- The large hand knob that couples and uncouples a yacht's steering wheel. Wet hands put up to 3 N·m on it.
- Datum: its rear face, on a 2 mm insulating washer, Ø50 outside and Ø31 inside.
- Behind the washer: a bronze bush with four M5 threads on Ø42, 9 mm deep. ISO 10642 countersunk screws, M5 x 30, are to be used and must not pass through.
- Outside the washer, a ring of Ø86 lies 1.5 mm behind the datum and turns separately.
- A nut with a Ø28.6 head, and its 19 mm socket spanner, must pass along the axis.
- A second knob's plastic bearing clicks in from the front: nose Ø28.6, reaching back to 0.3 mm. Sprung barbs of Ø30 have 45° holding faces that begin 4.2 mm from the datum. Its Ø35 flange starts at 20.3 mm.
- Every gram counts.
- Sun and salt spray; 300 a year.

At Ø98 the rim needs 3 / 0.049 = 61 N from the hand for the full torque. Two round-bottomed grooves take bought 3.5 mm O-rings, which stand out of the rim and grip when wet. Their shape suits a stock round insert, and the rim's edges are rounded to 2 mm.

The thickness is 20 mm. This leaves 0.3 mm under the bearing's flange, and an M5 x 30 screw passes 22 mm of knob and washer to fill 8 of the 9 mm of thread. The 90° countersinks sink the heads.

A Ø29 bore passes nut and spanner and guides the bearing's nose with 0.4 mm of play. At the rear it opens to Ø31, by a 45° ramp between 5 and 4 mm from the datum. The barbs spring out there and hold on the ramp, with 0.3 mm of play.

The material is aluminium 6061-T6, turned from bar, drilled, and anodised against salt. With about 69 cm³ it weighs 0.19 kg, a third of the same knob in steel. A disc that is solid between the screws and the rim, where little metal is needed, would carry about 0.16 kg more. So a recess from Ø54 to Ø88, 16 mm deep, is turned into the rear face. This leaves the washer's whole seat, a front wall of 4 mm and 2.4 mm under the O-rings' grooves.

The model, in FreeCAD:

```python
"""Spinner."""

import FreeCAD as App
import Part
from FreeCAD import Vector

ROUND = 2  # the rim's edges
SPINNER_D, SPINNER_T = 98, 20
SPINNER_BORE, SPINNER_SCREWS, SPINNER_CIRCLE = 29, 4, 42  # the bore passes the wheel nut and its socket spanner
CATCH_D, CATCH_L = 31, 5  # room for the barb of the knob bearing
CORD, GRIP_GAP, GRIP_SINK = 3.5, 8.6, 0.8  # O-rings, and how far their grooves' centres lie under the rim
SCREW_CLEAR_D = 5.5
HEAD_D = 11.2
RECESS_CORE_D, RECESS_D, RECESS_L = 54, 88, 16  # lightens the rear, between the washer's seat and the rim


def grip_stations(length):
    return [(length - GRIP_GAP) / 2, (length + GRIP_GAP) / 2]


def grip_grooves(d, length):
    """The two round-bottomed grooves in a rim."""
    x, r = d / 2 - GRIP_SINK, CORD / 2
    grooves = []
    for z in grip_stations(length):
        bottom = Part.Arc(Vector(x, 0, z + r), Vector(x - r, 0, z), Vector(x, 0, z - r)).toShape()
        sides = Part.makePolygon([
            Vector(x, 0, z - r),
            Vector(x + CORD, 0, z - r),
            Vector(x + CORD, 0, z + r),
            Vector(x, 0, z + r),
        ])
        profile = Part.Face(Part.Wire([bottom] + sides.Edges))
        grooves.append(profile.revolve(Vector(0, 0, 0), Vector(0, 0, 1), 360))
    return grooves


ramp = (CATCH_D - SPINNER_BORE) / 2
catch = Part.makeCylinder(CATCH_D / 2, CATCH_L - ramp).fuse(
    Part.makeCone(CATCH_D / 2, SPINNER_BORE / 2, ramp, Vector(0, 0, CATCH_L - ramp))
)

recess = Part.makeCylinder(RECESS_D / 2, RECESS_L).cut(
    Part.makeCylinder(RECESS_CORE_D / 2, RECESS_L)
)

bore = Part.makeCylinder(SPINNER_BORE / 2, SPINNER_T)

sink = (HEAD_D - SCREW_CLEAR_D) / 2  # 90 degree countersink
screw = Part.makeCylinder(SCREW_CLEAR_D / 2, SPINNER_T, Vector(SPINNER_CIRCLE / 2, 0, 0)).fuse(
    Part.makeCone(SCREW_CLEAR_D / 2, HEAD_D / 2, sink, Vector(SPINNER_CIRCLE / 2, 0, SPINNER_T - sink))
)

spinner = Part.makeCylinder(SPINNER_D / 2, SPINNER_T)
spinner = spinner.makeFillet(ROUND, [e for e in spinner.Edges if isinstance(e.Curve, Part.Circle)])
for groove in grip_grooves(SPINNER_D, SPINNER_T):
    spinner = spinner.cut(groove)
spinner = spinner.cut(catch).cut(recess).cut(bore)
for i in range(SPINNER_SCREWS):
    spinner = spinner.cut(screw.rotated(Vector(0, 0, 0), Vector(0, 0, 1), i * 360 / SPINNER_SCREWS))

result = spinner.removeSplitter()
Part.show(result)
```
